One turn of the crank moves our rotary table 10 degrees. This part divides that turn, so the user can read the table's angle to half a degree or finer, and he must be able to set it to zero anywhere.

It rides on a 9.97 mm shaft journal, which runs on for 10.5 mm beyond the end of a fixed sleeve; the last 2 mm of that are a relief groove, 8.5 mm across, where no set screw can grip. The sleeve is 19 mm across and has a zero line at its rim. A nut on the shaft bears on your outer face, and its thrust of up to 170 N goes through your part into the sleeve's end, on a ring from 16.4 to 19 mm. Inside that ring a wave washer pushes with 30 N. Fingers, oil and chips will touch it daily. Make 1,500 a year.

Forty lines round the dial make 15 minutes each. At 19 mm diameter, flush with the sleeve, they stand 1.5 mm apart, which the eye can still split. Every fourth line is 4.5 mm long and marks a whole degree; the others are 2.5. They all start at the face next to the sleeve, where the zero line ends. Without figures the ten long lines would be all alike: none would be the zero, and the user would have to count degrees as they pass. So the figures 0 to 9, 2 mm high, are engraved 0.5 mm beyond the ends of the long lines. They stand upright for the user at the crank, and rise as he turns it clockwise.

The body is a plain ring, 10.5 mm long with a 10 mm bore, so it fills the journal and carries the nut's thrust straight into the sleeve. Bore and inner face are cut in one chucking to run true.

A radial M3 hole takes a set screw: slacken it, turn the dial to zero, tighten. The hole lies midway between the figures 8 and 9, 0.9 mm clear of both. Free-cutting steel turns and engraves cleanly, and nickel plating keeps the lines legible and free of rust.

The part in CadQuery (millimetres):

```python
"""Dial."""

import cadquery as cq

BREAK = 0.3
TICK_DEEP = 0.2  # 60 degree vee lines on the round faces
SET_D = 3

JOURNAL_D = 10
DIAL_D, DIAL_L, DIAL_MARKS, DIAL_TICKS, DIAL_SCREW = 19, 10.5, 40, (4.5, 2.5), 7
FIGURE_H, FIGURE_W, FIGURE_AT, STROKE = 2, 1.2, 6, 0.25  # 0.5 beyond the long lines
# 0 to 9 in straight strokes, from key to key of a telephone's keypad
FIGURES = ("13971", "28", "136479", "1365697", "14639", "314697", "317964", "139", "4631796", "641397")


def ticks(d, count, length):
    marks = cq.Sketch().parray(d / 2, 0, 360, count).regularPolygon(TICK_DEEP, 3, 90)
    return cq.Workplane("XY").placeSketch(marks).extrude(length)


def figure(keys):
    """A figure to cut at angle 0, with its top towards the sleeve."""
    spots = []
    for key in keys:
        row, column = divmod(int(key) - 1, 3)
        spots.append(((1 - column) * (FIGURE_W - STROKE) / 2, (row - 1) * (FIGURE_H - STROKE) / 2))
    strokes = cq.Workplane("YZ", origin=(DIAL_D / 2 - TICK_DEEP, 0, FIGURE_AT))
    for (y0, z0), (y1, z1) in zip(spots, spots[1:]):
        strokes = (
            strokes.moveTo((y0 + y1) / 2, (z0 + z1) / 2)
            .rect(abs(y1 - y0) + STROKE, abs(z1 - z0) + STROKE)
            .extrude(1)
        )
    return strokes


dial = (
    cq.Workplane("XY")
    .circle(DIAL_D / 2)
    .extrude(DIAL_L)
    .faces(">Z")
    .edges()
    .chamfer(BREAK)
    .faces(">Z")
    .workplane()
    .hole(JOURNAL_D)
)
set_screw = cq.Workplane("XZ", origin=(0, 0, DIAL_SCREW)).circle(SET_D / 2).extrude(DIAL_D)

# They rise as the crank turns clockwise; the plain 1 lies on the cylinder's seam
for number, keys in enumerate(FIGURES):
    dial = dial.cut(figure(keys).rotate((0, 0, 0), (0, 0, 1), 36 * (number - 1)))

result = (
    dial.cut(set_screw)
    .cut(ticks(DIAL_D, 10, DIAL_TICKS[0]))
    .cut(ticks(DIAL_D, DIAL_MARKS, DIAL_TICKS[1]))
)
```
